Bottom plate of a rail shuttle's welded body; 300 a year. Millimetres from its middle, x lengthwise.

- Welded on top: side plates, y ±423–435; end walls, x ±413–425; partitions, y ±190–200; bulkhead, x 292–304; arms at y ±120, out to x ±494.
- Wheels of 104 diameter at x ±203.2 and ±317.5, with their bearing flanges, fill the space beyond y ±435.
- Gearboxes, M8 from below: (±50,±283), (±50,±353). Peak torque 53 N·m each.
- Skirt feet underneath, M5 from above: x ±95, ±132, ±400; y ±473.5.
- M5 from above, no nuts: 15 kg battery (-292.5/-71.5,±153); guards (±185/±289,±295); tray (-387/-331,±175); brackets (-218,-274.7/-230.7), (-52/-8,-457); devices (85,-67/43), (130/194,-40), (128/282,12/62), (213/277,-40).
- Charging insulators, 15.7 spigot: (-36,±28).
- Downward code reader, 18 mm lens: (36,0); M4 at y ±18.

Nearly everything stands on this plate, but no single load is large. Thread length sets the thickness: 5 mm gives an M5 screw six turns, so the devices need no nuts. S355 welds readily to the other plates.

One laser-cut blank needs no tooling and places the clearance holes. The M5 holes are drilled and tapped after welding, when the plate has stopped moving.

The outline follows the neighbours. Wings reach y ±481 to take the skirt feet. Between x 146 and 374.5 they are cut back to y ±433, which leaves 5 mm beside the tyres and 2 mm behind the bearing flanges. These seat on the side plates at y ±435 and reach down past this plate, so an edge flush with the side plates would have no clearance, and would tilt them if it stood proud after welding. The side plates still stand on 10 mm of their 12. A tongue 270 mm wide at each end runs to x ±494 under the two arms.

The gearbox screws get 9 mm holes and the skirt screws 5.5 mm, for some adjustment. The insulators sit in 16 mm holes, and the reader looks through one of 22 mm.

CAD program (CadQuery, mm):

```python
"""Floor."""

import math
import cadquery as cq

WIDTH = 970
CLEAR = {3: 3.4, 4: 4.5, 5: 5.5, 6: 6.6, 8: 9, 10: 11}
LANE_CHAIN = dict(pitch=12.7, roller=8.51, plate=11.8, inner=7.75, pin=17, teeth=14, tip=61.5, tooth=7.2, rows=(0,))
LIFT_CHAIN = dict(pitch=15.875, roller=10.16, plate=14.7, inner=9.65, pin=36.2, teeth=16, tip=88, tooth=9, rows=(0, 16.59))
DRIVE_CHAIN = LIFT_CHAIN | dict(teeth=12, tip=68)  # on the lift reducer
INNER_PITCHES, PAIR_PITCHES = 16, 9
INNER_X = INNER_PITCHES * LANE_CHAIN["pitch"]
OUTER_X = INNER_X + PAIR_PITCHES * LANE_CHAIN["pitch"]
AISLE_Y = 335
PLATE_T = 12
FLOOR_T = 5
SIDE_Y = 423
WALL_X = 413
TONGUE_END = 494
TONGUE_Y = 135
SIDE_OUT, WALL_OUT = SIDE_Y + PLATE_T, WALL_X + PLATE_T
GEARBOX_Y = (272, 364)
CARDAN_GUARD_X = 237
CARDAN_GUARD = (346, 56)
CARDAN_GUARD_FOOT = (52, 12)
LIFT_Z = 82
LIFT_MOTOR_Z = 72
FRONT_PITCHES = 8
DRIVE_R, DRIVEN_R = (chain["pitch"] / 2 / math.sin(math.pi / chain["teeth"]) for chain in (DRIVE_CHAIN, LIFT_CHAIN))
FRONT_SPAN = math.sqrt((FRONT_PITCHES * LIFT_CHAIN["pitch"]) ** 2 - (LIFT_Z + DRIVEN_R - LIFT_MOTOR_Z - DRIVE_R) ** 2)  # its loaded strand is taut
REAR_SPAN = 380
LIFT_Y = (FRONT_SPAN + REAR_SPAN) / 2
SWITCH_X = -200
SKIN_T = 2
SKIRT_BEND = 2
ARCH_R = 57
FLANGE_GAP = 2  # behind the bearing flanges, which seat on the side plates and reach down past this plate
FOOT_SCREW_X, FOOT_SCREW_Y = (95, 132, 400), 473.5
RESET = (-30, 65)
BATTERY_AT = (-182, 0)
BATTERY_SCREWS = (221, 306)
FUSE_BOX_AT, FUSE_BOX = (85, -12), (46, 96, 101)
CONTACTOR_AT, CONTACTOR = (162, -40), (50, 50, 101)
DRIVE_AT, DRIVE = ((205, 12), (205, 62)), (140, 40, 87)
RESISTOR_AT, RESISTOR = (245, -40), (50, 44, 26)
READER_AT = (36, 0)
READER_SCREW_Y = 18
CONTACT_AT = ((-36, -28), (-36, 28))
CONTACT_HOLE = 16
EAR = 7
TRAY_AT = (-359, 0)
TRAY_SCREWS = (56, 350)
RESET_BRACKET_Y = -473
SIDES = (-1, 1)


def corners(size, x=0, y=0):
    return [(x + a * size[0] / 2, y + b * size[1] / 2) for a in SIDES for b in SIDES]


def both_halves(points):
    """The right half of an outline, from bottom to top, and its mirror image."""
    return [*points, *((-x, y) for x, y in reversed(points))]


def ears(at, size, along_x=True):
    """The two screw holes of a device that stands on the floor."""
    return [(at[0] + s * (size[0] / 2 + EAR), at[1]) if along_x else (at[0], at[1] + s * (size[1] / 2 + EAR)) for s in SIDES]


FOOT_SCREWS = [(a * x, b * FOOT_SCREW_Y) for b in SIDES for a in SIDES for x in FOOT_SCREW_X]
RESET_SCREWS = [(RESET[0] + s * 22, RESET_BRACKET_Y + 16) for s in SIDES]
CARDAN_GUARD_SCREWS = [(x + s * CARDAN_GUARD_FOOT[0], y) for x, y in corners((2 * CARDAN_GUARD_X, 2 * (AISLE_Y - CARDAN_GUARD_FOOT[1]) - CARDAN_GUARD[1])) for s in SIDES]
SWITCH_SCREWS = [(SWITCH_X - 18, -LIFT_Y + s * 22) for s in SIDES]
DEVICE_SCREWS = [*ears(FUSE_BOX_AT, FUSE_BOX, False), *ears(CONTACTOR_AT, CONTACTOR), *(p for at in DRIVE_AT for p in ears(at, DRIVE)), *ears(RESISTOR_AT, RESISTOR)]
GEARBOX_FEET = corners((100, 70))
GEARBOX_MIDDLE = sum(GEARBOX_Y) / 2
DRIVE_FEET = [(x, s * GEARBOX_MIDDLE + y) for s in SIDES for x, y in GEARBOX_FEET]

wing, edge = WIDTH / 2 - SKIN_T - SKIRT_BEND, SIDE_OUT - FLANGE_GAP
quarter = [(TONGUE_END, TONGUE_Y), (WALL_OUT, TONGUE_Y), (WALL_OUT, wing), (OUTER_X + ARCH_R, wing), (OUTER_X + ARCH_R, edge), (INNER_X - ARCH_R, edge), (INNER_X - ARCH_R, wing)]
result = (
    cq.Workplane("XY")
    .polyline(both_halves([*((x, -y) for x, y in reversed(quarter)), *quarter]))
    .close()
    .extrude(FLOOR_T)
)
for d, spots in (
    (5, [*RESET_SCREWS, *SWITCH_SCREWS, *DEVICE_SCREWS, *CARDAN_GUARD_SCREWS, *corners(TRAY_SCREWS, *TRAY_AT), *corners(BATTERY_SCREWS, *BATTERY_AT)]),
    (CLEAR[8], DRIVE_FEET), (CLEAR[5], FOOT_SCREWS), (CONTACT_HOLE, CONTACT_AT),
    (CLEAR[4], [(READER_AT[0], s * READER_SCREW_Y) for s in SIDES]), (22, [READER_AT]),
):
    result = result.faces(">Z").workplane(origin=(0, 0, 0)).pushPoints(spots).hole(d)
```
